When a robot picks up a tool, two hardened pins enter two bushings in the tool's aluminium plate, 252 mm apart. The first bushing fixes the position. This one must fix only the angle.
- Pin: 22 g6, entering from above. Across the line between the bushings it needs a 22 H7 fit once the bushing is in place; pressing in closes the bore by about 0.02 mm.
- Along that line the pin may stand up to 0.5 mm off either way.
- Seat: a 32 mm hole, 24.3 mm deep, ending on a shoulder round a 24 mm through hole.
- The robot's flange stops 1 mm above the plate and must not touch the bushing.
- Load: 11.9 kN across the line, some 200 tool changes a day, splash water.
- The fitter must see which way round it goes.
- 400 a year.

The pin needs a close fit one way and freedom the other, so the bore is a slot: 22.03 wide, which pressing closes to 22 H7, and 23.43 long, which gives the pin 0.7 mm either way.

Daily wear by a hard pin, in splash water, asks for a stainless steel that hardens. I turn 440C, mill the slot, harden to 56 HRC, then grind the seat and top and jig-grind the slot.

The outside is 32.05, so it presses in with 0.05 interference. A taper 1.5 long at the lower end starts it straight. At 25 long it stands 0.7 above the plate, 0.3 short of the flange. The thinnest wall, at the slot's ends, is 4.3 mm, and the load falls on the flats, where there is 5.

Two notches in the top, 1.6 wide and 0.6 deep, lie in line with the slot, so the fitter points them along the line between the bushings.

CAD program (OpenSCAD, mm):

```openscad
// Relieved bushing. Its bore is a slot; the two notches show which way the slot lies.

$fn = 96;
eps = 0.01;

EDGE = 0.5;  // chamfers
BREAK = 0.2;
BUSH_D = 32;
BUSH_BORE = 22.03;  // the press fit closes it by 0.02, to 22 H7 for the robot's 22 g6 pins
BUSH_H = 25;
BUSH_LEAD = 1.5;
BUSH_RELIEF = 1.4;
NOTCH_W = 1.6;
NOTCH_DEPTH = 0.6;
BUSH_TIGHT = 0.05;

// A solid of revolution from [diameter, z] corners.
module turned(profile) {
    rotate_extrude()
        polygon([for (p = profile) [p[0] / 2, p[1]]]);
}

module bushing_blank() {
    d = BUSH_D + BUSH_TIGHT;
    turned([[0, 0], [d - 2 * EDGE, 0], [d, BUSH_LEAD], [d, BUSH_H - BREAK],
            [d - 2 * BREAK, BUSH_H], [0, BUSH_H]]);
}

module slot(length, d) {
    hull()
        for (x = [-length / 2, length / 2])
            translate([x, 0])
                circle(d = d);
}

difference() {
    bushing_blank();

    // relieved bore
    translate([0, 0, -eps])
        linear_extrude(BUSH_H + 2 * eps)
            slot(BUSH_RELIEF, BUSH_BORE);

    // round chamfer at the top of the bore
    translate([0, 0, BUSH_H - 2 * EDGE])
        cylinder(h = 2 * EDGE + eps, r1 = BUSH_BORE / 2 - EDGE, r2 = BUSH_BORE / 2 + EDGE + eps);

    // notches
    translate([-BUSH_D, -NOTCH_W / 2, BUSH_H - NOTCH_DEPTH])
        cube([2 * BUSH_D, NOTCH_W, NOTCH_DEPTH + eps]);
}
```
